The last wheel of a motorcycle's valve servo turns the output shaft with 0.4 N·m in work and 2.5 N·m when the valve jams, at up to 80 °C; 40,000 are made a year. Its 8 mm steel shaft is knurled where the wheel sits and has a notch, flat at 3 mm from the axis, from z = 0.8 to 3.9 mm. On the same scale a brass pinion of nine teeth, module 0.8 mm, 25° and shift +0.2, its teeth thinned by 0.16 mm to give the pair all its backlash, stands 18 mm away from z = 0 to 8, a 14 mm thrust washer has its lower face at z = 5.0, a bearing tube of 16 mm comes down to z = 5.7, and another wheel turns just under z = -0.8.

A jam puts 2.5 N·m / 14.4 mm = 174 N on the teeth, so this wheel uses the pinion's whole 8 mm face. It has 36 teeth, shifted by -0.2 to suit the pinion. I estimate 77 MPa in their roots. That calls for glass-filled nylon, and at 80 °C it is at its limit: a rare jam may make the fillets yield slightly.

The wheel is moulded over the shaft. It drives the shaft through the knurl, and the notch, filled with plastic, locks it along the axis.

The bearing tube comes down into the wheel's own height, so the upper side is hollow to a radius of 11 mm, nearly 3 mm clear of the tube. The hub ends at z = 4.7 and leaves 0.3 mm of end play under the washer. The web is 2.2 mm thick, as is the rim under the teeth, and lies near mid height. Three ribs below it stiffen the dish between hub and rim.

The part in CadQuery (millimetres):

```python
"""Output wheel. Moulded over the output shaft's knurl and notch."""

import math
import cadquery as cq


def polar(radius, angle, centre=(0, 0)):
    return centre[0] + radius * math.cos(math.radians(angle)), centre[1] + radius * math.sin(math.radians(angle))


DRAFT = 1
PRESSURE_ANGLE, SHIFT = 25, 0.2  # pinions are shifted out and wheels in
ROOT_FILLET = 0.4  # in modules: every flank runs into its root circle without a corner
MODULE, TEETH, FACE = 0.8, 36, 8
TIP_R = MODULE * (TEETH / 2 + 1 - SHIFT)

Z_OUTPUT = 54.7
RIB_T = 1.2
SHAFT_D = 8
SHAFT_FIT = 0.04
SHAFT_FLAT = 3
Z_BUSH = 60.2
WASHER_T = 0.5
SHAFT_END_PLAY = 0.3
Z_HUB = Z_BUSH - WASHER_T - SHAFT_END_PLAY
OUTPUT_WEB, OUTPUT_HUB_R, OUTPUT_RIM_R, OUTPUT_RIBS = 2.2, 6.8, 11, (0, 120, 240)
OUTPUT_DISH = Z_HUB - 0.2 - OUTPUT_WEB - Z_OUTPUT
Z_NOTCH, NOTCH_W = Z_OUTPUT + 0.8, 3.1  # it locks the moulded wheel; the knurl that drives it, as long as the hub, is drawn plain


def turned(*corners):
    """A body of revolution about z from corners (r, z)."""
    return cq.Workplane("XZ").polyline(corners).close().revolve(360, (0, 0, 0), (0, 1, 0))


def gear_outline():
    """Involute teeth with round roots; one tooth points along +x."""
    angle = math.radians(PRESSURE_ANGLE)
    pitch = MODULE * TEETH / 2
    base, root = pitch * math.cos(angle), pitch - MODULE * (1.25 + SHIFT)
    thickness = MODULE * (math.pi / 2 - 2 * SHIFT * math.tan(angle))

    def half_tooth(radius):
        roll = math.acos(base / radius)
        return math.degrees(thickness / 2 / pitch + math.tan(angle) - angle - math.tan(roll) + roll)

    # the fillet leaves the flank at the foot, and meets the root circle at the heel
    fillet_r = ROOT_FILLET * MODULE
    centre = root + fillet_r
    foot = math.hypot(base, math.sqrt(centre**2 - base**2) - fillet_r)
    heel = half_tooth(centre) + math.degrees(fillet_r / base)
    middle = heel + 180 + math.degrees(math.asin(base / centre)) / 2
    radii = [foot + (TIP_R - foot) * (k / 5) ** 1.5 for k in range(6)]

    outline = cq.Workplane("XY").moveTo(*polar(root, -heel))
    for k in range(TEETH):
        turn = 360 * k / TEETH
        rising = [polar(radius, turn - half_tooth(radius)) for radius in radii]
        falling = [polar(radius, turn + half_tooth(radius)) for radius in reversed(radii)]
        outline = (
            outline
            .threePointArc(polar(fillet_r, turn - middle, polar(centre, turn - heel)), rising[0])
            .spline(rising[1:], includeCurrent=True)
            .threePointArc(polar(TIP_R, turn), falling[0])
            .spline(falling[1:], includeCurrent=True)
            .threePointArc(polar(fillet_r, turn + middle, polar(centre, turn + heel)), polar(root, turn + heel))
            .threePointArc(polar(root, turn + 180 / TEETH), polar(root, turn + 360 / TEETH - heel))
        )
    return outline.wire()


def dish(hub_r, rim_r, depth):
    """The drafted, round-cornered ring that is cored out of a wheel from z = 0."""
    ring = turned((hub_r, 0), (rim_r, 0), (rim_r - 0.2, depth), (hub_r + 0.2, depth))
    return ring.faces(">Z").edges().fillet(0.5)


def output_wheel_form():
    """The web lies in the middle; above it the wheel is hollow round the cover's bush."""
    web_top = OUTPUT_DISH + OUTPUT_WEB
    hub_top = Z_HUB - Z_OUTPUT
    hollow_r = OUTPUT_RIM_R - (FACE - web_top) * math.tan(math.radians(3))
    hollow = turned((0, web_top), (hollow_r, web_top), (OUTPUT_RIM_R, FACE), (0, FACE)).faces("<Z").edges().fillet(0.8)
    hub_top_r = OUTPUT_HUB_R - (hub_top - web_top) * math.tan(math.radians(5))
    hub = turned((0, web_top), (OUTPUT_HUB_R, web_top), (hub_top_r, hub_top), (0, hub_top))
    wheel = (
        gear_outline()
        .extrude(FACE)
        .cut(hollow)
        .union(hub)
        .cut(dish(OUTPUT_HUB_R - 0.5, OUTPUT_RIM_R, OUTPUT_DISH))
    )

    # the ribs stand in the dish and narrow away from the web
    rib_z, rib_end = web_top - 1, 0.3
    wide = (RIB_T + 0.4) / 2
    narrow = wide - (rib_z - rib_end) * math.tan(math.radians(DRAFT))
    rib = (
        cq.Workplane("YZ", origin=(OUTPUT_HUB_R - 1, 0, 0))
        .polyline([(-narrow, rib_end), (narrow, rib_end), (wide, rib_z), (-wide, rib_z)])
        .close()
        .extrude(OUTPUT_RIM_R + 0.5 - (OUTPUT_HUB_R - 1))
    )
    for angle in OUTPUT_RIBS:
        wheel = wheel.union(rib.rotate((0, 0, 0), (0, 0, 1), angle))
    return wheel


# the shaft's shank, with the wheel's notch
notch = (
    cq.Workplane("XY")
    .box(SHAFT_D, SHAFT_D, NOTCH_W, centered=(False, True, False))
    .translate((SHAFT_FLAT, 0, Z_NOTCH - Z_OUTPUT))
)
shaft = cq.Workplane("XY").circle((SHAFT_D - SHAFT_FIT) / 2).extrude(FACE).cut(notch)

result = output_wheel_form().cut(shaft)
```
